Top plate of a bench-top labware store's base, carrying turntable and lift. Dry indoor use; 100 a year. Millimetres from the base's middle, x right, y rear.
- Tub below, 620 x 650: M5 nuts (±110,±307), (-292,215), (292,±215), (-292,-46); M5 posts (±286,±301).
- Turntable hub from below, (40,17): spigot 56, 9 high; four M5 on radius 36, diagonal. 490 N, 26 N m.
- Column (-291,-78): M5 at ±8,±12; 4 mm pins at 0,±10.
- Sinking carriage needs (-303,-100), (-303,-217), (-240,-286), (-149,-202), (-202,-112), (-230,-48), (-263,-48), (-263,-82), (-277,-82), (-277,-100); corners may be rounded.
- Its collar, M3 from below: (-156,-213), (-215,-267), (-289,-237).
- Post, M4 from below: (-261,66), (-251,66).
- M4 from above: motor (163,-276), (233,-294); buffer (-258,-40). Earth M4 from below: (200,170).
- Sensors: M8x1 (-198,92); M3 (-256,-32).
- Cable grommet 20: (-256,44). Socket 11 x 20: (281,-268), M3 15 either side in y.

Turntable, lift and belt motor must stay aligned and share this plate, so it is one flat piece, 620 x 650 x 10 mm, in 6061-T6. Ten millimetres take the hub's 9 mm spigot without it standing proud, and give an M5 thread two diameters of depth.

The outline, the well and the socket's opening are laser-cut. The hub's 56 mm register is cut on the router from below, with a 0.4 mm lead-in, because a laser edge would not centre the turntable.

The well follows the carriage rather than being a plain rectangle. A tongue of plate stays under the column, up to x = -263, so that the foot is carried where the lift pulls on it. Only 7 mm of plate is left outside the well at the left edge; the tub screw at (-292,-46) holds the plate down beside the column.

Pieces screwed on from above, and the hub below, get threads in the plate. Column, post and collar are screwed from below through clearance holes, and the column's two pin holes are 0.04 mm over size so that it slips on.

CAD program (build123d, mm):

```python
"""Deck."""

import math
from build123d import *

HIGH = (Align.CENTER, Align.CENTER, Align.MAX)
SIDES = (-1, 1)
CLEAR = {2: 2.4, 3: 3.4, 4: 4.5, 5: 5.5, 8: 9}  # ISO 273 clearance holes
DOWEL_FREE = 0.04
LEAD_IN = 0.4


def polar(radius, angle, centre=(0, 0)):
    return centre[0] + radius * math.cos(math.radians(angle)), centre[1] + radius * math.sin(math.radians(angle))


def grid(dx, dy, centre=(0, 0)):
    return [(centre[0] + i * dx / 2, centre[1] + j * dy / 2) for i in SIDES for j in SIDES]


def belt_centres(belt, large, teeth):
    """The centre distance at which a toothed belt lies tight on a large pulley and the motor's."""
    pitch = belt["pitch"]
    r1, r2 = large * pitch / math.tau, belt["pulley"] * pitch / math.tau
    near, far = r1, teeth * pitch
    for _ in range(60):
        c = (near + far) / 2
        a = math.asin((r1 - r2) / c)
        length = 2 * c * math.cos(a) + math.pi * (r1 + r2) + 2 * a * (r1 - r2)
        near, far = (c, far) if length < teeth * pitch else (near, c)
    return c


WIDTH, DEPTH = 620, 650
DECK_Z = 140
DECK_T = 10
UNDER_Z = DECK_Z - DECK_T
DECK_SCREWS = [*grid(220, 614), *grid(584, 430)[1:], (-292, -46)]  # the last holds the deck down beside the column
POSTS = grid(572, 602)
DECK_EARTH = (200, 170)
CENTRE = (40, 17)
HTD3 = {"pitch": 3, "land": 0.381, "back": 0.82, "groove": 1.9, "sunk": 0.33, "tip": 0.3, "tooth": (0.83, 1.17), "width": 9, "pulley": 28}  # HTD 3M belt and grooves
DISC_TEETH, CAROUSEL_BELT_TEETH = 560, 584  # 20:1; six teeth of the pulley are in mesh, so the belt bears 100 N and the motor stalls at 35
MOTOR_ANGLE, BRACKET_TURN = -61, -15
MOTOR_AT = polar(belt_centres(HTD3, DISC_TEETH, CAROUSEL_BELT_TEETH), MOTOR_ANGLE, CENTRE)
PIVOT, TENSIONER, THROW = (-36, -12), (34.5, -12), 1.8  # the bracket swings on the pivot screw as the eccentric is turned
HUB_PILOT = 56
HUB_SCREWS = [polar(36, 45 + 90 * k) for k in range(4)]
INDEX_R = 250
HANDLER_R, HANDLER_ANGLE = 365, 42.5
SWIVEL = polar(HANDLER_R, HANDLER_ANGLE + 180, CENTRE)
INDEX_SENSOR = polar(INDEX_R, HANDLER_ANGLE + 120, CENTRE)
COLUMN = (-291, -78)
COLUMN_W = 30
COLUMN_D = 40
COLUMN_FACE = COLUMN[0] + COLUMN_W / 2
COLUMN_SCREWS, COLUMN_PINS = grid(16, 24), [(0, s * 10) for s in SIDES]
RAIL_15 = {"length": 610, "w": 15, "h": 10, "waist": 12.6, "pitch": 40, "sink": 4.5, "top": 16, "gap": 4, "block": (58.8, 43.4, 32), "holes": (25, 25), "deep": 4}
RAIL_Y = -68
RACK_MODULE, RACK_PINION_TEETH = 1, 20  # greased and unhardened: the flanks bear 300 MPa at the rated 75 N
RACK_H = 12
RACK_LINE = -97
RIB = (RACK_LINE + RACK_H - RACK_MODULE, RAIL_Y - RAIL_15["w"] / 2)
PINION = (COLUMN_FACE + RAIL_15["top"], RACK_LINE - RACK_MODULE * RACK_PINION_TEETH / 2, 246)
BUFFER = (-258, -40)
LIFT_T = 8
LIFT_OUTLINE = [(-129, -34), (55, -34), (55, 33), (77, 33), (77, 78), (17, 78), (17, 33), (-65, 33), (-65, 20), (-129, 20)]
CHAIN_T = 15
CHAIN_R = 38
CHAIN_Y = PINION[1] + LIFT_OUTLINE[3][0]
CHAIN_SCREW_X = PINION[0] + LIFT_T / 2
CHAIN_POST_T = 10
CHAIN_POST_Y = CHAIN_Y + 2 * CHAIN_R + CHAIN_T
CHAIN_POST, CHAIN_POST_SCREWS = (CHAIN_SCREW_X, CHAIN_POST_Y + CHAIN_POST_T / 2), [(s * 5, 0) for s in SIDES]
GROMMET, GROMMET_HOLE = (CHAIN_POST[0], CHAIN_POST_Y - 17), 20
HOME_GAP = 1.2  # from the home switch to the lift plate's rear edge
SENSOR_SIZE = (24, 8, 7)
SENSOR_SCREW = -7
LIFT_HOME = (PINION[0] + LIFT_T / 2, PINION[1] + LIFT_OUTLINE[1][0] + HOME_GAP + SENSOR_SIZE[0] / 2)
WELL_BACK, WELL_SIDE, WELL_AHEAD = -46, -34, 78
DECK_TONGUE = (PINION[0] - 3, RIB[0] + 4)  # the deck under the column reaches as near to lift plate and rack as it can
RIM_BAR_T = 6
RIM_BAR_R = 12
RIM_SCREWS = [(65, WELL_SIDE - RIM_BAR_T / 2), (-15, WELL_SIDE - RIM_BAR_T / 2), (WELL_BACK - RIM_BAR_T / 2, 35)]
MOTOR_SOCKET = (281, -268)
SOCKET_CUT, SOCKET_SCREWS = (20, 11), 30


def spots(points, z=0, frame=Location(), turn=0):
    """Places at these points of a frame, with z pointing out of the face."""
    return [frame * Location((x, y, z), (0, 0, turn)) for x, y in points]


def under(points, z=0, frame=Location()):
    """The same on a face that looks the other way."""
    return [frame * Location((x, y, z), (180, 0, 0)) for x, y in points]


def flat(places):
    return [(p.position.X, p.position.Y) for p in places]


def bore(places, d, depth):
    with Locations(*places):
        Cylinder(d / 2, depth, align=HIGH, mode=Mode.SUBTRACT)


def sink(places, d, wide):
    """A 90 degree countersink or lead-in, from the hole's diameter out to this one."""
    with Locations(*places):
        Cone(d / 2, wide / 2, (wide - d) / 2, align=HIGH, mode=Mode.SUBTRACT)


def seat(places, d, depth):
    bore(places, d, depth)
    sink(places, d, d + 2 * LEAD_IN)


def outline(points, radii=0, plane=Plane.XY):
    """A polygon with rounded corners: one radius, or one for each corner."""
    radii = radii if isinstance(radii, (list, tuple)) else [radii] * len(points)
    corners = list(zip(points, radii))
    if sum(a[0] * b[1] - b[0] * a[1] for a, b in zip(points, [*points[1:], points[0]])) < 0:
        corners.reverse()
    with BuildSketch(plane) as sketch:
        Polygon(*[p for p, _ in corners], align=None)
        for p, r in corners:
            if r:
                fillet(sketch.vertices().sort_by_distance((*p, 0))[0], r)
    return sketch.sketch


def sensor_screws(places):
    return [p * Location((SENSOR_SCREW, 0, 0)) for p in places]


def socket_screws(place):
    return spots([(s * SOCKET_SCREWS / 2, 0) for s in SIDES], 0, place)


BRACKET = Location((*MOTOR_AT, DECK_Z), (0, 0, BRACKET_TURN))
HANDLER = Location((*SWIVEL, 0), (0, 0, HANDLER_ANGLE))
LIFT_HOME_AT = Location((*LIFT_HOME, UNDER_Z), (0, 0, -90)) * Rot(180, 0, 0)
MOTOR_SOCKET_AT = Location((*MOTOR_SOCKET, DECK_Z), (0, 0, 90))
BRACKET_SCREWS = [PIVOT, (TENSIONER[0] + THROW, TENSIONER[1])]

left = COLUMN[0] - COLUMN_W / 2 + 3
along = (SWIVEL[0] + WELL_BACK * math.cos(math.radians(HANDLER_ANGLE)) - left) / math.sin(math.radians(HANDLER_ANGLE))
notch, rear = (COLUMN_FACE - 1, COLUMN[1] - COLUMN_D / 2 - 2), BUFFER[1] - 8
well = [*flat(spots([(WELL_BACK, along), (WELL_BACK, WELL_SIDE), (WELL_AHEAD, WELL_SIDE)], 0, HANDLER)), (-202, -112), (-230, rear),
        (DECK_TONGUE[0], rear), DECK_TONGUE, (notch[0], DECK_TONGUE[1]), notch, (left, notch[1])]
with BuildPart() as deck:
    with BuildSketch():
        RectangleRounded(WIDTH, DEPTH, 2)
        with Locations(Location(MOTOR_SOCKET, 90)):
            RectangleRounded(*SOCKET_CUT, 3.5, mode=Mode.SUBTRACT)
    extrude(amount=DECK_T)
    extrude(outline(well, [6, RIM_BAR_R, 6, 6, 6, 6, 3, 3, 1, 6]), DECK_T, mode=Mode.SUBTRACT)
    seat(under([CENTRE]), HUB_PILOT, DECK_T)
    bore(spots([*DECK_SCREWS, *POSTS], DECK_T) + spots(COLUMN_SCREWS, DECK_T, Pos(COLUMN)), CLEAR[5], DECK_T)
    bore(spots(CHAIN_POST_SCREWS, DECK_T, Pos(CHAIN_POST)), CLEAR[4], DECK_T)
    bore(spots(RIM_SCREWS, DECK_T, HANDLER), CLEAR[3], DECK_T)
    bore(spots([GROMMET], DECK_T), GROMMET_HOLE, DECK_T)
    bore(spots(COLUMN_PINS, DECK_T, Pos(COLUMN)), 4 + DOWEL_FREE, DECK_T)
    for places, thread in ((spots(HUB_SCREWS, 0, Pos(CENTRE)), 5), (spots(BRACKET_SCREWS, 0, BRACKET) + spots([BUFFER, DECK_EARTH]), 4),
                           (socket_screws(MOTOR_SOCKET_AT) + sensor_screws([LIFT_HOME_AT]), 3), (spots([INDEX_SENSOR]), 8)):
        bore(spots(flat(places), DECK_T), thread, DECK_T)

result = deck.part
```
